- Open chassis box of an indoor carrier, 31 kg laden. It holds the battery and drives and joins four suspension corners to a deck. One per carrier, 30 a year.
- Datum: centre of the underside; x across, y along, z up.
- Suspension: flat faces at x ±125, y ±215, two M8 each at z 18 and 71. A wheel lifts with 46 N at rest and 110 N at full bump, 107 mm outside the face. A 4 mm channel backs each pair inside.
- Deck: underside at z 104, M5 at x ±140, y 0 and ±180. About 220 N hangs there when the carrier is lifted.
- M12 cable glands: x ±125, y ±160, z 19.
- M4 floor patterns: 110 × 50 at (0, ±178); 40 × 80 at (89, −88); 30 across at (−89, −75) and (−89, −122); 40 along at (−89, 75); 24 along at (−89, 125); battery strap at (±18, ±127.5).
- Pressed standoffs, 4.2 holes: 48 × 84 at (89, 88).

Every neighbour bolts to a flat face and only 30 are needed a year, so the tub is one laser-cut blank of 2.5 mm 5052 aluminium, folded up. This alloy bends well at an inside radius equal to its thickness.

The box is 250 wide and 480 long. The sides turn outward at the top into flanges that reach x ±149 and carry the deck screws. Lifting puts about 37 N on each screw, 15 mm from the wall. Over 50 mm of flange that is 37 × 15 / 52 = 11 MPa.

A wheel at full bump puts 110 × 0.107 = 12 N m on a side. Over the 53 mm between its screws this is about 220 N, which the screws pass to the channel behind the sheet.

The ends fold up between the sides with 0.5 mm of gap and stop 0.5 mm below the deck, so they never hold it off the flanges. Notches of 6 mm at the lower corners keep the crossing bends apart.

CAD program (CadQuery, mm):

```python
"""Tub. Heights count from the ground, so its underside, the brief's z 0, lies at z 121."""

import cadquery as cq

SIDES = (1, -1)
CORNERS = ((1, 1), (-1, 1), (-1, -1), (1, -1))
CLEAR = {2: 2.4, 3: 3.4, 4: 4.5, 5: 5.5, 6: 6.6, 8: 9}  # clearance holes
SKIRT_Z = 225
TUB_HALF, TUB_END, TUB_Z, TUB_T, TUB_FLANGE = 125, 240, 121, 2.5, 149
DECK_SCREW_X, DECK_SCREW_YS = 140, (-180, 0, 180)
SIDE_PORT_Y = 160
SIDE_PORT_Z = 140
SIDE_PORT_D = 12.3
PIVOT_Z = 116
TOWER_SCREW_ZS = (23, 76)
CARRIER_PACK = (110, 220, 85)
STRAP_W = 60
STRAP_FOOT = 24
SAFETY_AT = (89, 88)
SAFETY_HOLES = (48, 84)
DRIVER = ((130, 70, 32), (110, 50), ((0, -178), (0, 178)), {"plus": (-45, 0), "bus": (0, 0), "minus": (45, 0)})
CONTROLLER = ((56, 96, 38), (40, 80), ((89, -88),), {"router": (-17, 38), "supply": (9, 38), "rear bus": (17, 18), "front bus": (-17, -38), "lidar": (0, -38), "converter": (17, -38)})
CONTACTOR = ((44, 44, 50), (30, 0), ((-89, -75),), {"in": (-10, 12), "front": (-10, -12), "rear": (10, 12), "coil": (10, -12)})
MAIN_FUSE = ((22, 56, 24), (0, 40), ((-89, 75),), {"in": (0, -18), "out": (0, 4), "branch": (0, 18)})
BRANCH_FUSE = ((22, 36, 24), (0, 24), ((-89, 125),), {"in": (0, -9), "out": (0, 9)})
CONVERTER = ((44, 32, 20), (30, 0), ((-89, -122),), {"in": (10, 0), "out": (-10, 0)})
WHEEL_Y = 215


def grid(across, along, x=0, y=0):
    """The corners of a screw pattern; two if one side is 0."""
    return list(dict.fromkeys((x + i * across / 2, y + j * along / 2) for i, j in CORNERS))


DECK_SCREWS = [(i * DECK_SCREW_X, y) for i in SIDES for y in DECK_SCREW_YS]
STRAP_SCREWS = grid(STRAP_W - 24, CARRIER_PACK[1] + STRAP_FOOT + 2 * TUB_T + 6)
SAFETY_SCREWS = grid(*SAFETY_HOLES, *SAFETY_AT)


def unit_screws(unit):
    return [hole for at in unit[2] for hole in grid(*unit[1], *at)]


def bend(sheet, points, radius):
    """Round the long edges whose middles lie at the points."""
    edges = [sheet.edges(cq.selectors.NearestToPointSelector(p)).val() for p in points]
    return sheet.newObject(edges).fillet(radius)


TUB_UNITS = [hole for unit in (DRIVER, CONTROLLER, CONTACTOR, MAIN_FUSE, BRANCH_FUSE, CONVERTER) for hole in unit_screws(unit)]
SIDE_PORTS = [(j * SIDE_PORT_Y, SIDE_PORT_Z) for j in SIDES]
TOWER_SCREWS = [(j * WHEEL_Y, PIVOT_Z + z) for j in SIDES for z in TOWER_SCREW_ZS]

inside, end_inside = TUB_HALF - TUB_T, TUB_END - TUB_T
floor_top, flange_under = TUB_Z + TUB_T, SKIRT_Z - TUB_T
end_top = SKIRT_Z - 0.5
relief = 2 * TUB_T + 1

# floor, sides and flanges
tub = (
    cq.Workplane("XZ")
    .polyline([
        (-TUB_FLANGE, SKIRT_Z), (-inside, SKIRT_Z), (-inside, floor_top),
        (inside, floor_top), (inside, SKIRT_Z), (TUB_FLANGE, SKIRT_Z),
        (TUB_FLANGE, flange_under), (TUB_HALF, flange_under), (TUB_HALF, TUB_Z),
        (-TUB_HALF, TUB_Z), (-TUB_HALF, flange_under), (-TUB_FLANGE, flange_under),
    ])
    .close()
    .extrude(TUB_END, both=True)
)
tub = bend(tub, [(i * x, 0, z) for i in SIDES for x, z in ((inside, SKIRT_Z), (TUB_HALF, TUB_Z))], 2 * TUB_T)
tub = bend(tub, [(i * x, 0, z) for i in SIDES for x, z in ((TUB_HALF, flange_under), (inside, floor_top))], TUB_T)

# corner reliefs
tub = tub.cut(
    cq.Workplane("XY", origin=(0, 0, TUB_Z))
    .pushPoints([(0, TUB_END), (0, -TUB_END)])
    .box(2 * TUB_FLANGE, 2 * relief, 2 * relief)
)

# ends, bent up from the floor
ends = (
    cq.Workplane("YZ")
    .polyline([
        (-TUB_END, end_top), (-TUB_END, TUB_Z), (TUB_END, TUB_Z), (TUB_END, end_top),
        (end_inside, end_top), (end_inside, floor_top), (-end_inside, floor_top), (-end_inside, end_top),
    ])
    .close()
    .extrude(TUB_HALF - relief, both=True)
)
ends = bend(ends, [(0, j * TUB_END, TUB_Z) for j in SIDES], 2 * TUB_T)
ends = bend(ends, [(0, j * end_inside, floor_top) for j in SIDES], TUB_T)
end_plates = (
    cq.Workplane("XY", origin=(0, 0, TUB_Z + relief))
    .pushPoints([(0, j * (TUB_END - TUB_T / 2)) for j in SIDES])
    .box(2 * (inside - 0.5), TUB_T, end_top - TUB_Z - relief, centered=(True, True, False))
)
tub = tub.union(ends).union(end_plates)

# screw holes in the floor and flanges
for spots, d in ((TUB_UNITS + STRAP_SCREWS, CLEAR[4]), (SAFETY_SCREWS, 4.2), (DECK_SCREWS, CLEAR[5])):
    tub = tub.cut(cq.Workplane("XY").pushPoints(spots).circle(d / 2).extrude(SKIRT_Z + 1))

# holes through both sides
for spots, d in ((TOWER_SCREWS, CLEAR[8]), (SIDE_PORTS, SIDE_PORT_D)):
    tub = tub.cut(cq.Workplane("YZ").pushPoints(spots).circle(d / 2).extrude(TUB_FLANGE, both=True))

result = tub
```
